Design the intermediate gear that carries motion from a gripper's central pinion out to one finger. Heights are from the floor of the gear room.

1. The pinion has 18 teeth and stands 61 mm away. The finger gear has 26 teeth, stands 69 mm away on the opposite side, and is toothed from 1 to 13. Both are module 2, 20°.
2. The gear turns about 60° to and fro on a bearing 17 x 40 x 12, which sits on a fixed bolt from height 2 to 14. The bearing must stay in the gear when it is lifted out.
3. With one finger blocked, each mesh passes 1,231 N, and the bearing sees 2.5 kN.
4. The ceiling is at 15, but within 30 mm of the axis it rises to 23.
5. Low mass matters, as the gripper hangs on a robot. 450 a year.

Both centre distances give the same answer: 61 - 18 and 69 - 26 leave a pitch radius of 43, so 43 teeth. The face is 12 wide, level with the finger gear.

The bearing is as wide as the teeth and needs a ledge and a circlip as well. So a 50 mm hub rises to 17 above the gear's underside, into the higher part of the ceiling. Below, a 1 mm ledge with a 36 mm opening carries the outer ring. Above it a 40 x 1.75 circlip closes the seat. The outer ring turns with the gear, so its seat is tight, at 39.98.

Eight 9 mm holes on radius 30.5 take out about 48 g and leave 5.5 mm under the tooth roots.

The gear is turned, drilled and hobbed from 16MnCr5, case-hardened for the flanks, then ground in the seat. Chamfers of 1 mm on the tooth ends ease it into mesh.

The model, in build123d:

```python
"""Idler. Its underside lies at z = 0, which is height 1 above the floor of the gear room."""

import math
from build123d import *

LEAD, SMALL_LEAD = 0.5, 0.3  # lead-in chamfers of seats and shaft ends
MODULE, PRESSURE_ANGLE, BACKLASH = 2, 20, 0.09  # teeth thinned to DIN 3967 cd25
IDLER_TEETH = 43
GEAR_W = 12
TOOTH_LEAD = 1  # chamfer on the ends of the teeth, which slide into mesh
B6902, B6203, B6809 = (15, 28, 7, 19.2), (17, 40, 12, 24.4), (45, 58, 7, 49)
BALL_6809 = 4
IDLER_FIT = 0.02
SLIP_FIT = 0.03
ABUTMENT = 2
RACK_PITCH = math.pi * MODULE
IDLER_SHOULDER, IDLER_HUB_D, IDLER_H = 1, 50, 17
IDLER_HOLE_D, IDLER_HOLE_R, IDLER_HOLES = 9, 30.5, 8
IDLER_CLIP_D = 42.5
IDLER_CLIP_W = 1.85


def polar(radius, angle):
    return radius * math.cos(math.radians(angle)), radius * math.sin(math.radians(angle))


def point_length(d):
    """The cone of a 118 degree drill."""
    return d / 2 / math.tan(math.radians(59))


class Turned(BasePartObject):
    """A profile of (radius, z) points, revolved about Z."""

    def __init__(self, profile, mode=Mode.ADD):
        section = Face(Wire.make_polygon([(r, 0, z) for r, z in profile]))
        super().__init__(Solid.revolve(section, 360, Axis.Z), mode=mode)


class Bore(Turned):
    """A hole down from the face, with a lead-in chamfer, and a flat floor or a drill's point."""

    def __init__(self, d, depth, lead=0.0, point=False):
        mouth = [(d / 2 + lead, 0), (d / 2, -lead)] if lead else [(d / 2, 0)]
        super().__init__([(0, 0), *mouth, (d / 2, -depth), (0, -depth - point * point_length(d))], Mode.SUBTRACT)


class Groove(Turned):
    """A square groove between two diameters."""

    def __init__(self, inner, outer, at, width):
        super().__init__([(inner / 2, at), (outer / 2, at), (outer / 2, at + width), (inner / 2, at + width)], Mode.SUBTRACT)


class GearTeeth(BaseSketchObject):
    """An involute spur gear with a tooth on +X, and the root that a hob to ISO 53 leaves."""

    def __init__(self, teeth):
        pitch_r, alpha, step = MODULE * teeth / 2, math.radians(PRESSURE_ANGLE), 360 / teeth
        tip_r, root_r, hob_r = pitch_r + MODULE, pitch_r - 1.25 * MODULE, 0.38 * MODULE
        depth = pitch_r - root_r - hob_r
        aside = RACK_PITCH / 4 + BACKLASH / 2 - depth * math.tan(alpha) - hob_r / math.cos(alpha)

        def involute(r):
            beta = math.acos(pitch_r * math.cos(alpha) / r)
            return r, math.degrees((RACK_PITCH / 2 - BACKLASH) / (2 * pitch_r) + math.tan(alpha) - alpha - math.tan(beta) + beta)

        def trochoid(slope):
            rolled = depth / math.tan(slope)
            x, y = pitch_r - depth - hob_r * math.sin(slope), rolled + hob_r * math.cos(slope)
            return math.hypot(x, y), step / 2 - math.degrees(math.atan2(y, x) - (rolled - aside) / pitch_r)

        root = [trochoid(alpha + (math.pi / 2 - alpha) * k ** 2 / 25) for k in range(6)]
        flank = [root[0]] + [involute(root[0][0] + (tip_r - root[0][0]) * k / 6) for k in range(1, 7)]
        edges = []
        for at in (step * k for k in range(teeth)):
            edges += [Edge.make_spline([Vector(*polar(r, at + side * a)) for r, a in curve]) for side in (-1, 1) for curve in (root, flank)]
            edges.append(Edge.make_three_point_arc(*(polar(tip_r, at + side * flank[-1][1]) for side in (-1, 0, 1))))
            edges.append(Edge.make_three_point_arc(*(polar(root_r, at + a) for a in (root[-1][1], step / 2, step - root[-1][1]))))
        super().__init__(Face(Wire(edges)))


def tooth_ends(teeth, low, high):
    """The blank that a gear's teeth are cut in, with its two chamfers."""
    r, over = MODULE * (teeth / 2 + 1) - TOOTH_LEAD, 2 * TOOTH_LEAD
    return [(0, low), (r, low), (r + over, low + over), (r + over, high - over), (r, high), (0, high)]


IDLER_HOLES_AT = [polar(IDLER_HOLE_R, 360 * k / IDLER_HOLES) for k in range(IDLER_HOLES)]


def idler_hub():
    """From its top down to the web."""
    hub = IDLER_HUB_D / 2
    return [(hub - LEAD, IDLER_H), (hub, IDLER_H - LEAD), (hub, GEAR_W + LEAD), (hub + LEAD, GEAR_W)]


def ball_track(bearing, ball):
    bore, outside, width, _ = bearing
    return Pos(Z=width / 2) * Solid.make_torus((bore + outside) / 4, ball / 2)


def make_inner_ring(bearing, ball=None):
    bore, _, width, ring = bearing
    with BuildPart() as inner:
        Turned([(bore / 2 + 0.3, 0), (ring / 2, 0), (ring / 2, width), (bore / 2 + 0.3, width), (bore / 2, width - 0.3), (bore / 2, 0.3)])
        if ball:
            add(ball_track(bearing, ball + SLIP_FIT), mode=Mode.SUBTRACT)
    return inner.part


def make_outer_ring(bearing, ball=None):
    """With its balls and seals. Where the balls alone keep the ring on the inner one, they stand into its groove."""
    _, outside, width, ring = bearing
    r, inside = outside / 2, ring / 2 + 0.2
    with BuildPart() as outer:
        Turned([(inside, 0), (r - 0.3, 0), (r, 0.3), (r, width - 0.3), (r - 0.3, width), (inside, width)])
        if ball:
            add(ball_track(bearing, ball))
    return outer.part


inner, outer = ({b: make(b, ball) for b, ball in ((B6902, None), (B6203, None), (B6809, BALL_6809))} for make in (make_inner_ring, make_outer_ring))

with BuildPart() as idler:
    with BuildSketch():
        GearTeeth(IDLER_TEETH)
        with Locations(*IDLER_HOLES_AT):
            Circle(IDLER_HOLE_D / 2, mode=Mode.SUBTRACT)
    extrude(amount=GEAR_W, dir=(0, 0, 1))
    Turned(tooth_ends(IDLER_TEETH, 0, GEAR_W), Mode.INTERSECT)
    Turned([(0, IDLER_H), *idler_hub(), (0, GEAR_W)])
    with Locations((0, 0, IDLER_H)):
        Bore(B6203[1] - 2 * ABUTMENT, IDLER_H)
        Bore(B6203[1] - IDLER_FIT, IDLER_H - IDLER_SHOULDER, SMALL_LEAD)
    Groove(B6203[1] - ABUTMENT, IDLER_CLIP_D, IDLER_SHOULDER + B6203[2], IDLER_CLIP_W)

result = idler.part
```
